Covering a box of pipette tips, this lid must swing open 100°, pull off by hand, click shut, open under one thumb with 3 to 10 N, show the tips and survive 121 °C steam. From the box's centre at bench level (x front, z up), it rests on an 86 × 128 mm tray flange at z 44, turned down as a band to z 40.5, round a tray body 81.4 × 123.4 mm at its foot and z 52.3 high, with tips up to z 63.3; the tub offers 2.4 mm pins at x −46, z 40.25, y ±28, each 14.5 mm long between cheeks with flat stops at z 42.75, and a 10 mm front catch, nose at x 45.3, z 37.3, its underside falling 15° inward; the tray's front tab, out to x 44.4, leaves a 10.5 mm notch round this catch. It lifts the full 1 N box and bears five more on top, with 5.7 mm sockets, 1.1 mm deep, at x ±35, y ±54.7; 300,000 a year.

The lid has to be see-through, springy and steam-proof, so it is translucent medical polypropylene, injection moulded. Its ceiling is at z 64.3, 1 mm over the tallest tip. Walls are 1.5 mm, thinned to 1.1 mm in the set-in panel.

At each pin two 1.5 mm forks with 2.65 mm slots act as the bearing and take the load of the open stop. The slots open downward, so the lid lifts off. A separate clip between the forks reaches 0.6 mm under the pin and only has to retain it.

The latch is a 0.7 mm tongue with a barb 1.85 mm under the catch. The barb's top matches the catch's 15° slope, shallow enough to hold yet free to slide out when a thumb bends the tongue by its lip. The front wall is 1.8 mm and acts as part of the spring. A window above the barb lets the mould form it without a side core.

Studs of 5.2 mm, 1 mm high, locate the next box.

CAD program (build123d, mm):

```python
"""Lid."""

from math import radians, tan
from build123d import *

WIDTH, LENGTH, HEIGHT, CORNER = 86, 128, 66.5, 4  # over the tray's band; to the top of the lid's rails
DRAFT, RIB_DRAFT, EDGE, PLAY = 1, 0.6, 0.8, 0.25
RELIEF = 0.1
SHUT_OFF = 3  # lean of the edges of latch, clips and window, along which cavity and core shut
CATCH_X = 45.3
CATCH_SLOPE = 15
SEAT = 44
BAND_FOOT = 40.5
DECK = 52.3
LID_INSET, LID_FLARE, LID_WALL, LIP = 0.2, 2.2, 1.5, 0.9
PANEL_TOP, PANEL_MID, PANEL_END, PANEL_TAPER, PANEL_DEPTH, PANEL_WALL = 65.4, 58, 44.5, 4.5, 0.7, 1.1
RECESS_W, RECESS_X, RECESS_Z = 20, 39, 57
STUD_X, STUD_Y, STUD_D, STUD_H = 35, 54.7, 5.2, 1
LID_RIB_X, LID_RIB_Y, LID_RIB = 38, 48, 0.8
LATCH_W, LATCH_X, LATCH_WALL, LATCH_FOOT = 20, CATCH_X + PLAY, 0.7, 34.5
RIDGE_H, RIDGE_Z, RIDGE_PITCH, RIDGES = 0.2, 40.5, 1.5, 3  # steps that leave the cavity freely
THUMB_X, THUMB_LIP = 48, 1.2  # lip at the latch's foot
BARB_W, BARB_X, BARB_Z = 9, 43.45, 36.6
BROW_W, BROW_X, BROW_Z, BROW_RISE = 26, 42.6, 44.5, 5.5
HINGE_X = -46
HINGE_Y = 28
HINGE_Z = BAND_FOOT - PLAY
PIN_D = 2.4
FORK, FORK_Y, FORK_R, FORK_BACK, FORK_H, FORK_LEAD = 1.5, 6.25, 2.7, 4, 7, 1
CLIP_W, CLIP_WALL, CLIP_X, CLIP_LIP, CLIP_RAMP = 9, 1.1, 1.35, 0.6, 0.9  # its face and its lip lie so far in front of the pin's axis
CHAMFER = 0.4


def outline(inset, corner=None):
    """The plan of the box, so far inside the tray's band."""
    return RectangleRounded(WIDTH - 2 * inset, LENGTH - 2 * inset, corner or CORNER - inset)


def flared(rim, end, flare, inset, stop, edge, shrink=0):
    """A body with hollow-curved sides that narrows by flare from rim to end, and ends at stop with a round edge."""
    with BuildPart() as body:
        for z in (rim, (rim + stop) / 2, stop):
            share = (z - rim) / (end - rim)
            bend = share * (1.7 - 0.7 * share)
            with BuildSketch(Plane.XY.offset(z)):
                outline(inset + flare * bend, max(CORNER - inset - shrink * bend, EDGE))
        loft()
        fillet(body.faces().sort_by_distance((0, 0, end))[0].edges(), edge)
    return body.part


def cap(inset, top, edge):
    return flared(SEAT, HEIGHT, LID_FLARE, LID_INSET + inset, top, edge, LID_FLARE / 2)


def fin(*levels):
    """A drafted plate through its levels (z, size in x, size in y)."""
    with BuildPart() as plate:
        for z, *size in levels:
            with BuildSketch(Plane.XY.offset(z)):
                Rectangle(*size)
        loft(ruled=True)
    return plate.part


def lane(width, level, foot, top):
    """A slice across the box, so wide at level, that narrows toward its foot by the shut-off angle."""
    return fin(*[(z, 2 * WIDTH, width + 2 * (z - level) * tan(radians(SHUT_OFF))) for z in (foot, top)])


def blade(tip, arm, width, foot, top):
    """Room for steel that reaches down in front of an arm: it shuts on three sides, and the fourth forms the arm."""
    shut, draft = ((top - foot) * tan(radians(angle)) for angle in (SHUT_OFF, RIB_DRAFT))
    with BuildPart() as body:
        with BuildSketch(Plane.XZ):
            Polygon((tip, foot), (arm, foot), (arm + draft, top), (tip - shut, top), align=None)
        extrude(amount=width, both=True)
        add(lane(width, foot, foot, top), mode=Mode.INTERSECT)
    return body.part


def panel(grow, foot):
    """The lid's barrel-shaped middle, which runs down both ends to foot."""
    with BuildPart() as body:
        for z, taper in ((foot, PANEL_TAPER), (HEIGHT, 0)):
            end, mid = (PANEL_END - taper) / 2 + grow, (PANEL_MID - taper) / 2 + grow
            with BuildSketch(Plane.XY.offset(z)):
                with BuildLine():
                    ThreePointArc((end, -LENGTH / 2), (mid, 0), (end, LENGTH / 2))
                    Line((end, LENGTH / 2), (-end, LENGTH / 2))
                    ThreePointArc((-end, LENGTH / 2), (-mid, 0), (-end, -LENGTH / 2))
                    Line((-end, -LENGTH / 2), (end, -LENGTH / 2))
                make_face()
        loft()
    return body.part


def recesses(grow):
    """The finger recesses in both long walls."""
    with BuildPart() as body:
        with BuildSketch(Plane.XY.offset(RECESS_Z - grow)), GridLocations(2 * RECESS_X + RECESS_W, 0, 2, 1):
            RectangleRounded(RECESS_W + 2 * grow, RECESS_W + 2 * grow, EDGE + grow)
        extrude(amount=HEIGHT - RECESS_Z + 2 * grow, taper=-DRAFT)
    return body.part


def forks():
    """Two stiff plates that straddle a hinge pin. The open stop presses the pin against their rear prongs, across the mouth."""
    slot, seat, wall = (PIN_D + PLAY) / 2, SEAT - HINGE_Z, LID_WALL + 1 - WIDTH / 2 - HINGE_X
    knee = (CHAMFER - FORK_BACK, seat + FORK_R)
    with BuildPart() as body:
        with BuildSketch(Plane.XZ.shift_origin((HINGE_X, 0, HINGE_Z))) as side:
            Circle(FORK_R)
            Polygon((0, -FORK_R), (FORK_R, 0), (FORK_R + RELIEF / 2, seat), (wall, seat), (wall, seat + FORK_H), knee,
                    (-FORK_BACK, seat), (CHAMFER - FORK_BACK, -FORK_R), align=None)
            fillet(side.vertices().sort_by_distance(knee)[0], FORK_R)
            Circle(slot, mode=Mode.SUBTRACT)
            mouth = [(slot, 0), (slot, -slot), (slot + FORK_LEAD, -FORK_R)]
            Polygon(*[(-x, z) for x, z in mouth], *reversed(mouth), align=None, mode=Mode.SUBTRACT)
        extrude(amount=2 * FORK_Y, both=True)
        levels = ((HINGE_Z - FORK_R, FORK - 2 * CHAMFER), (HINGE_Z - slot, FORK - 1.5 * RELIEF), (SEAT, FORK), (SEAT + FORK_H, FORK - RELIEF))
        with BuildPart(mode=Mode.INTERSECT), GridLocations(0, 2 * FORK_Y, 1, 2):
            add(fin(*[(z, 2 * WIDTH, thick) for z, thick in levels]))
    return body.part


def clip_lane():
    """The drafted width of a clip."""
    return lane(CLIP_W, SEAT, HINGE_Z - FORK_R, SEAT) + fin((SEAT, 2 * WIDTH, CLIP_W), (SEAT + LID_WALL, 2 * WIDTH, CLIP_W - RELIEF))


def clip():
    """A sprung jaw between the forks, whose lip snaps under the pin. It carries none of the stop's load."""
    seat, wall, lip = SEAT - HINGE_Z, LID_WALL - WIDTH / 2 - HINGE_X, -(PIN_D + RELIEF) / 2
    face, back, top = CLIP_X + RELIEF / 2, CLIP_X + CLIP_WALL, seat + LID_WALL
    with BuildPart() as body:
        with BuildSketch(Plane.XZ.shift_origin((HINGE_X, 0, HINGE_Z))):
            Polygon((wall, seat), (wall, top), (face, top), (CLIP_X, lip + CLIP_RAMP), (CLIP_LIP, lip), (CLIP_LIP, lip - 1.5 * RELIEF),
                    (PIN_D / 2, lip - PIN_D / 2), (back, lip + RELIEF), (back + RELIEF / 2, seat), align=None)
        extrude(amount=CLIP_W, both=True)
        add(clip_lane(), mode=Mode.INTERSECT)
    return body.part


def barb_window():
    """The latch's shoulder is open above the barb, for the steel that forms it."""
    return blade(BARB_X, LATCH_X + RELIEF, BARB_W, BARB_Z, SEAT + LID_WALL)


def latch_lane():
    """The drafted width of the latch."""
    return lane(LATCH_W, SEAT, LATCH_FOOT, SEAT) + fin((SEAT, 2 * WIDTH, LATCH_W), (SEAT + LID_WALL, 2 * WIDTH, LATCH_W - RELIEF))


def latch():
    """A ridged tongue that hangs from the lid's rim, in front of the tray's tab. A thumb under its lip bends it clear and lifts the lid."""
    face, shoulder, root = LATCH_X + LATCH_WALL, SEAT + PANEL_WALL, WIDTH / 2 - LID_WALL
    ridges = [(face + RELIEF + (k + top) * RIDGE_H, RIDGE_Z - k * RIDGE_PITCH - top * RIDGE_H) for k in range(RIDGES) for top in (0, 1)]
    lip = [(ridges[-1][0], LATCH_FOOT + THUMB_LIP + CHAMFER), (THUMB_X, LATCH_FOOT + THUMB_LIP), (THUMB_X, LATCH_FOOT)]
    with BuildPart() as tongue:
        with BuildSketch(Plane.XZ) as side:
            Polygon((root, SEAT), (root, shoulder), (face, shoulder), *ridges, *lip, (LATCH_X + RELIEF, LATCH_FOOT), (LATCH_X, SEAT), align=None)
            for corner, radius in (((face, shoulder), PANEL_WALL), ((LATCH_X, SEAT), CHAMFER), (lip[1], CHAMFER)):
                fillet(side.vertices().sort_by_distance(corner)[0], radius)
        extrude(amount=LATCH_W, both=True)
        add(latch_lane(), mode=Mode.INTERSECT)
    return tongue.part


def barb():
    """Its ramp clicks it under the base's catch, where its sloped top holds the lid shut."""
    back = LATCH_X + LATCH_WALL / 3
    top = BARB_Z + (back - BARB_X) * tan(radians(CATCH_SLOPE))
    with BuildPart() as body:
        with BuildSketch(Plane.XZ):
            Polygon((LATCH_X + 2 * RELIEF, LATCH_FOOT), (back, LATCH_FOOT), (back, top), (BARB_X, BARB_Z), (BARB_X, BARB_Z - PLAY), align=None)
        extrude(amount=BARB_W, both=True)
        add(lane(BARB_W, BARB_Z, LATCH_FOOT, SEAT), mode=Mode.INTERSECT)
    return body.part


with BuildPart() as lid:
    add(cap(0, HEIGHT, EDGE))
    add(panel(0, SEAT + LIP), mode=Mode.SUBTRACT)
    add(cap(PANEL_DEPTH, PANEL_TOP, EDGE))
    add(recesses(0), mode=Mode.SUBTRACT)
    # Stacking studs
    with BuildPart() as studs:
        with BuildSketch(Plane.XY.offset(HEIGHT)), GridLocations(2 * STUD_X, 2 * STUD_Y, 2, 2):
            Circle(STUD_D / 2)
        extrude(amount=STUD_H)
        fillet(studs.edges().group_by(Axis.Z)[-1], EDGE)
    # Latch, under a raised, arched brow
    with BuildSketch(Plane((BROW_X, 0, BROW_Z), x_dir=(0, 1, 0), z_dir=(1, 0, tan(radians(DRAFT))))):
        with BuildLine():
            chord = Line((-BROW_W / 2, 0), (BROW_W / 2, 0))
            SagittaArc(chord @ 0, chord @ 1, BROW_RISE)
        make_face()
    extrude(amount=-LID_WALL)
    add(latch())
    add(barb_window(), mode=Mode.SUBTRACT)
    add(barb())
    with GridLocations(0, 2 * HINGE_Y, 1, 2):
        add(forks())
        add(clip())
    # The inside follows panel, recesses and studs, and leaves four ribs that end over the deck
    with BuildPart(mode=Mode.SUBTRACT):
        add(cap(LID_WALL, HEIGHT - LID_WALL, EDGE / 2))
        add(panel(LID_WALL, SEAT), mode=Mode.SUBTRACT)
        # Between its ribs the front wall is thicker, as the latch's spring
        with Locations((WIDTH / 2 - LID_INSET - LID_FLARE - LID_WALL, 0, SEAT)):
            Box(WIDTH, 2 * LID_RIB_Y, HEIGHT, align=(Align.MIN, Align.CENTER, Align.MIN), mode=Mode.SUBTRACT)
        add(cap(PANEL_WALL + PANEL_DEPTH, PANEL_TOP - PANEL_WALL, EDGE / 2))
        add(recesses(LID_WALL), mode=Mode.SUBTRACT)
        with BuildSketch(Plane.XY.offset(HEIGHT - LID_WALL)), GridLocations(2 * STUD_X, 2 * STUD_Y, 2, 2):
            Circle(STUD_D / 2 - LID_WALL)
        extrude(amount=STUD_H)
        with BuildSketch(Plane.XY.offset(HEIGHT)), GridLocations(WIDTH, 2 * LID_RIB_Y, 2, 2):
            Rectangle(WIDTH - 2 * LID_RIB_X, LID_RIB)
        extrude(amount=DECK + PLAY - HEIGHT, taper=RIB_DRAFT, mode=Mode.SUBTRACT)

result = lid.part
```
